The soft-cased battery of a racing quadcopter is pulled up against the underside of the frame plate by elastic bands, with about 20 N. Something has to lie between the two, because four screw heads stick out of the plate there and would dent the cells.

Take the plate's centre as datum, X forward. The heads are 3.7 mm across and 1.4 mm high, at (±10, ±10). The battery's face is 35 × 22.5 mm, centred at x = -1.5. Slots in the plate begin at x = ±12.1 and should stay open. Helpers change the battery after every five-minute heat, so the part must stay on the plate and let the battery go. Yearly quantity: 3,000.

Soft cells want a soft, broad support, so this is a foam pad, die-cut and self-adhesive toward the plate only.

Thickness comes from the screw heads. At 3 mm the foam can lose 1.6 mm before the battery touches a head. The bands' 20 N on 333 mm² press it with 0.06 N/mm². That is much for a foam: a soft upholstery grade would go nearly flat and let the heads reach the cells. So the pad must be cut from a firm closed-cell foam, polyethylene or EVA, that carries at least 0.1 N/mm² at 50% compression; it then loses less than 1.5 mm.

It is 14 mm wide, which keeps it between the two rows of heads with more than 1 mm to spare on each side, so it sticks flat to the plate. Its 24 mm length stops just short of the slots. The corners are rounded to 2 mm, as sharp ones would peel first when batteries are pushed in and out.

The part in CadQuery (millimetres):

```python
"""Battery pad. The battery bears on z = 0; the adhesive face, at z = PAD_T, goes to the plate's underside."""

import cadquery as cq

PAD_L, PAD_W, PAD_T, PAD_R = 24, 14, 3, 2  # keeps the pack off the screw heads

result = (
    cq.Workplane("XY")
    .rect(PAD_L, PAD_W)
    .extrude(PAD_T)
    .edges("|Z")
    .fillet(PAD_R)
)
```
